- Shows the set speed round a control knob on an outdoor machine, read at arm's length with wet gloves on.
- Datum: the potentiometer's axis.
- The potentiometer has an M7 bush that reaches 6.2 mm from the back of a 3 mm panel. Its nut is 2 mm thick.
- The knob is 25 mm across, has a pointer and turns through 300°.
- A neighbouring plate begins 17.6 mm from the axis.
- Slurry and wiping must not remove the marks.
- One per machine, 150 a year.

Thickness comes first: 6.2 mm of bush less 3 mm of panel and a 2 mm nut leaves 1.2 mm. I take 1 mm aluminium sheet. The potentiometer's own nut clamps it through a 7.3 mm hole, so it needs no screws.

The disc is 34 mm across, which clears the neighbouring plate by 0.6 mm. That leaves a 4.5 mm ring visible round the knob. Eleven marks fill it, 3 mm long and spread over the 300° of travel, so each step is a tenth of the range. They start 13 mm from the axis, just outside the knob's edge. Marks alone wouldn't tell the slow end from the fast one, so a 0 and a 10, 3 mm high, stand in the 60° gap beside the end marks, with the 0 at the anticlockwise end. Their tops point to the axis, so they read upright with the gap toward the reader.

Print would wear off, so the marks and the figures' lines are cut 0.3 mm deep and 0.4 mm wide. The laser that cuts the outline makes them too. The plate is then anodised black against the wet. That alone would leave the grooves the same colour as the face, too faint to read at arm's length, so they are filled with white epoxy paint and wiped level, where slurry and cloths hardly reach it.

CAD program (build123d, mm):

```python
"""Speed dial."""

from build123d import *

DIAL_T, DIRECTION_DIAL_D, POWER_DIAL_D, SPEED_DIAL_D, TICKS, TICK_L, TICK_W, TICK_DEPTH = 1, 42, 26, 34, 11, 3, 0.4, 0.3
SWITCH_HOLE = 12.2
POT_HOLE = 7.3
POT_TURN = 300
ZERO_W, ZEROS_AT, ONE_AT = 1.8, (159, 201), 194  # angles of the figures, in the gap between the end marks
ONE = [(-1.5, -0.2), (-0.9, -0.8), (-0.33, -0.8), (-0.93, -0.2), (1.5, -0.2), (1.5, 0.2), (-1.5, 0.2)]  # its top points to -X


def dial(d, hole, marks):
    with BuildPart() as plate:
        with BuildSketch():
            Circle(d / 2)
            Circle(hole / 2, mode=Mode.SUBTRACT)
        extrude(amount=DIAL_T)
        with BuildSketch(Plane.XY.offset(DIAL_T)):
            for angle in marks:
                with PolarLocations(d / 2 - 1 - TICK_L / 2, 1, angle):
                    Rectangle(TICK_L, TICK_W)
        extrude(amount=-TICK_DEPTH, mode=Mode.SUBTRACT)
    return plate.part


DIALS = {"direction": (DIRECTION_DIAL_D, SWITCH_HOLE, [0, 90, 180, 270]), "power": (POWER_DIAL_D, SWITCH_HOLE, [0, 180]),
         "speed": (SPEED_DIAL_D, POT_HOLE, [POT_TURN * (k / (TICKS - 1) - 0.5) for k in range(TICKS)])}


def make_speed_dial():
    """A 0 and a 10 stand beside the end marks, their tops toward the axis. All grooves are filled white after anodising."""
    middle = SPEED_DIAL_D / 2 - 1 - TICK_L / 2
    with BuildPart() as plate:
        add(dial(*DIALS["speed"]))
        with BuildSketch(Plane.XY.offset(DIAL_T)):
            for angle in ZEROS_AT:
                with PolarLocations(middle, 1, angle):
                    SlotCenterToCenter(TICK_L - ZERO_W, ZERO_W)
                    SlotCenterToCenter(TICK_L - ZERO_W, ZERO_W - 2 * TICK_W, mode=Mode.SUBTRACT)
            with PolarLocations(middle, 1, ONE_AT):
                Polygon(*ONE, align=None)
        extrude(amount=TICK_DEPTH, both=True, mode=Mode.SUBTRACT)
    return plate.part


result = make_speed_dial()
```
